- Supports a granite slab above the floor of an oil sump, and anchors one screw that comes down through the stone.
- Sump floor: steel deck, 25 mm thick, with a 40 mm hole for this part. The joint must be oil-tight.
- Underside of the stone: 45 mm above the deck, with a 20 mm hole on the same axis. The stone is bedded in epoxy.
- The screw is M16, and its tip reaches 21.4 mm below the stone.
- Pull on the screw: up to 23 kN.
- Mineral oil stands all round; concrete lies under the deck and must stay dry.
- Three per table, 75 a year.

This is a support and a nut in one, and it must not let oil through to the concrete. I turn it from S235 bar, which welds well to the deck.

The 80 mm head is 45 mm high, the gap the stone needs. Around the stone's 20 mm hole it leaves 4,700 mm² of seat, so a screw tightened to 23 kN presses the epoxy with about 5 MPa.

The M16 hole is drilled 34 mm from the top and stops inside the head. The screw gets 21 mm of thread, 1.3 diameters, and 36 mm of solid steel remains below.

A 39.6 mm spigot, as long as the deck is thick, centres the boss in its hole for welding. Its end has a 1 mm chamfer as a lead-in. The top is faced and the thread cut after welding, so that heat can't move them and all the supports end up level.

CAD program (build123d, mm):

```python
"""Rail boss. A pad with a blind M16 thread, so that no oil reaches the concrete."""

from build123d import *

UP = (Align.CENTER, Align.CENTER, Align.MIN)
DOWN = (Align.CENTER, Align.CENTER, Align.MAX)
DECK_T = 25
PAD_D = 80
PAD_H = 45
BOSS_SPIGOT = 40
BOSS_DRILL = 34
SPIGOT_PLAY = 0.4

with BuildPart() as boss:
    Cylinder(PAD_D / 2, PAD_H, align=UP)
    Cylinder((BOSS_SPIGOT - SPIGOT_PLAY) / 2, DECK_T, align=DOWN)
    chamfer(boss.edges().group_by(Axis.Z)[0], 1)
    with Locations((0, 0, PAD_H)):
        Hole(16 / 2, BOSS_DRILL)

result = boss.part
```
